Four leads leave a stepper motor through the side of its cast rear cover. This part closes the opening and protects them from its edges.

- The opening is a U in a 3 mm wall whose outside is 55 mm from the shaft axis. It is 15.8 mm wide at its open side, 14.1 mm at its floor and 16.5 mm deep, with 3 mm corners. The wall is drafted: from the open side to the U's floor, its outside comes in from 55 to 54.7 mm from the axis and its inside from 52 to 51.4 mm.
- From the stator, the cover is 20 mm deep outside and 17 mm inside, where a 1.5 mm fillet joins wall and floor.
- The flat end of the stator closes the open side.
- The leads are 2 mm thick and lie side by side, centred 14 mm from the stator.
- Inside, a circuit board's edge comes to 50 mm from the axis.
- A cable tie round the leads bears on the inner face when someone pulls them.
- It may stand out 3 mm from the wall.
- The cover reaches about 100 C. Yearly need: 10,000.

Lips on both sides of the wall keep the grommet from being pulled or pushed through. They overlap the opening by about 2.5 mm at its flanks. The outer lip also runs round the floor and stands 2 mm out of the wall. The inner one is 1.4 mm thick and ends 0.4 mm short of the board's edge.

Between the lips, the body has the U's own shape and slanted flanks. It slides in from the open side with the leads already in place, and its flat top ends level with the wall, where the stator shuts it in.

One slot takes all four leads. It measures 7.7 x 1.7 mm for a bundle of 8 x 2 mm, so the rubber grips them.

EPDM stands 100 C for long periods and stays soft enough to grip. The grommet is no seal against water or fine dust: the slot's sides are flat, and small gaps stay open between the round leads. The part is pressed in a mould, with a blade for the slot.

The part in CadQuery (millimetres):

```python
"""Grommet. Origin: on the shaft axis, in the plane where the stator's stack meets the cover. The wall is toward +x, and the cover's depth runs toward -z. It grips the leads, slides into the notch, and the stack shuts it in."""

import math
import cadquery as cq

FRAME = 110
HALF = FRAME / 2
YOKE_AT = 48.5
HOLLOW_AT = 52  # half the width of the room for the coil ends, at the rim
STOCK = 0.5  # cast on where a face is machined
BOARD_AT = 50
LEAD_D = 2  # AWG 18, 125 C
LEAD_PITCH = LEAD_D  # side by side
LEAD_SQUEEZE = 0.3  # in the grommet
LEAD_DEEP = 14  # behind the stack
NOTCH_W = 15
NOTCH_DEEP = 16.5
NOTCH_R = 3
GROMMET_LAP = 2.5
GROMMET_PROUD = 2


def drafted(d, depth, angle):
    """What a diameter becomes over that depth; a negative depth narrows it."""
    return d + 2 * depth * math.tan(math.radians(angle))


def lip(x, thickness, depth, radius):
    """A U across the +x wall, open toward the stack."""
    return (
        cq.Workplane("XY", origin=(x, 0, -depth))
        .box(thickness, NOTCH_W + 2 * GROMMET_LAP, depth, centered=(False, True, False))
        .edges("|X and <Z")
        .fillet(radius)
    )


def lead_notch():
    """The notch for the grommet, with 3 degrees of draft on its flanks."""
    mouth, floor = drafted(NOTCH_W, NOTCH_DEEP / 2, 3) / 2, drafted(NOTCH_W, -NOTCH_DEEP / 2, 3) / 2
    return (
        cq.Workplane("YZ", origin=(YOKE_AT, 0, 0))
        .polyline([(mouth, STOCK), (-mouth, STOCK), (-floor, -NOTCH_DEEP), (floor, -NOTCH_DEEP)])
        .close()
        .extrude(10)
        .edges("|X and <Z")
        .fillet(NOTCH_R)
    )


LEAD_LANES = {"A+": 0.5 * LEAD_PITCH, "B+": 1.5 * LEAD_PITCH, "A-": -0.5 * LEAD_PITCH, "B-": -1.5 * LEAD_PITCH}
LEADS_W = len(LEAD_LANES) * LEAD_PITCH
GROMMET_INSIDE = BOARD_AT + 0.4


def lead_slot():
    return (
        cq.Workplane("YZ", origin=(GROMMET_INSIDE, 0, 0))
        .center(0, -LEAD_DEEP)
        .slot2D(LEADS_W - LEAD_SQUEEZE, LEAD_D - LEAD_SQUEEZE)
        .extrude(HALF + GROMMET_PROUD - GROMMET_INSIDE)
    )


def grommet_body():
    wall = cq.Workplane("XY", origin=(GROMMET_INSIDE, 0, -FRAME)).box(
        HALF - GROMMET_INSIDE, FRAME, FRAME, centered=(False, True, False)
    )
    # lips outside and inside the wall
    outside = HALF - 0.3
    return (
        lead_notch()
        .intersect(wall)
        .union(lip(outside, HALF + GROMMET_PROUD - outside, NOTCH_DEEP + GROMMET_LAP, NOTCH_R + GROMMET_LAP))
        .union(lip(GROMMET_INSIDE, HOLLOW_AT - 0.2 - GROMMET_INSIDE, LEAD_DEEP + 1, 1))
    )


result = grommet_body().cut(lead_slot())
```
